A lineman on the ground must read whether the breaker on the pole is open or closed. A yellow pointer on the box's front shows it; you design the dial behind it.

Measure from the pointer's axis and from the box's front wall, which is 3 mm stainless 304. The pointer is 74 mm long and swings 30° to each side of upright: it leans left when the breaker is open and right when it is closed. Its rear face runs 32 mm in front of the wall. A bearing flange 45 mm across and 7 mm thick surrounds the axis. The wall is flat up to 100 mm above the axis and rounds into the roof at 106. Keep within 80 mm to the left, where a lever's ring passes, and 91 mm to the right, where the rating plate begins.

Expect people to look up at about 45°. Rain, sun, -40 to +40 °C, ten years without upkeep. 2,000 a year.

Seen from below at 45°, the pointer's tip appears higher on the dial by as much as it stands in front of it. With the dial on the wall, a tip at rest (74 x cos 30° = 64 mm up) would appear 96 mm above the axis, close to the roof's bend. So the dial stands 24 mm off the wall, 8 mm behind the pointer, and the tip appears at 72 mm.

The face runs from 37 to 103 mm above the axis, behind the pointer's outer half as seen from below. It is 119 mm long, which leaves about 22 mm of green beyond the tip at either end.

On a plain green face, nothing would tell which way is open. So it bears a black O on the left and a black I on the right, painted over the green in strokes 5 mm wide, each 25 mm high, from 75 to 100 mm above the axis and 37 mm out from the middle. There they stay in sight just above the resting tip. From below at 45° they look 18 mm high, which good eyes can read from about 12 m.

The part is one strip of 1.5 mm stainless 304, cut by laser, with both ends folded back as legs and welded to the wall. The seams end 100 mm above the axis, since the wall bends away from the legs' top 3 mm, by up to 0.8 mm. It is open above and below, so rain runs through. The green paint goes on after welding, which would burn it. Once it is dry, the black follows through a stick-on stencil, before the pointer is fitted and in the way. Stainless does not rust where paint is chipped.

The model, in build123d:

```python
"""Position plate. The origin lies on the wall's front, 70 mm above the pointer's axis; y points up and z away from the wall."""

import math
from build123d import *

def polar(radius, angle, about=(0, 0)):
    return (about[0] + radius * math.cos(math.radians(angle)), about[1] + radius * math.sin(math.radians(angle)))


def heading(a, b):
    return math.degrees(math.atan2(b[1] - a[1], b[0] - a[0]))


POSITION_PLATE = (119, 66, 24)
PLATE_SHEET = 1.5


def outline(points):
    """A polygon; a corner with a third number is rounded by it."""
    with BuildSketch() as sketch:
        Polygon(*[p[:2] for p in points], align=None)
        for p in points:
            if len(p) > 2:
                fillet(sketch.vertices().sort_by_distance((*p[:2], 0))[0], p[2])
    return sketch.sketch


def folded(line, t, radius):
    """The section of sheet of thickness t, bent along a middle line with that inside radius."""
    ways = [heading(a, b) for a, b in zip(line, line[1:])]
    sides = {1: [], -1: []}
    for p, before, after in zip(line, [ways[0], *ways], [*ways, ways[-1]]):
        turn = (after - before + 180) % 360 - 180
        for s, side in sides.items():
            corner = polar(s * t / 2 / math.cos(math.radians(turn / 2)), before + turn / 2 + 90, p)
            side.append((*corner, radius + t * (s * turn < 0)) if abs(turn) > 0.01 else corner)
    return outline(sides[-1] + sides[1][::-1])


def bridge(long, wide, high, t):
    """A strip that stands on its two ends."""
    x, z = (long - t) / 2, high - t / 2
    with BuildPart() as strip:
        extrude(Plane.XZ * folded([(-x, 0), (-x, z), (x, z), (x, 0)], t, t), wide / 2, both=True)
    return strip.part


# Painted green, then a black O round (-37, 17.5) and a black I at (37, 17.5) on the face, both 25 high
result = bridge(*POSITION_PLATE, PLATE_SHEET)
```
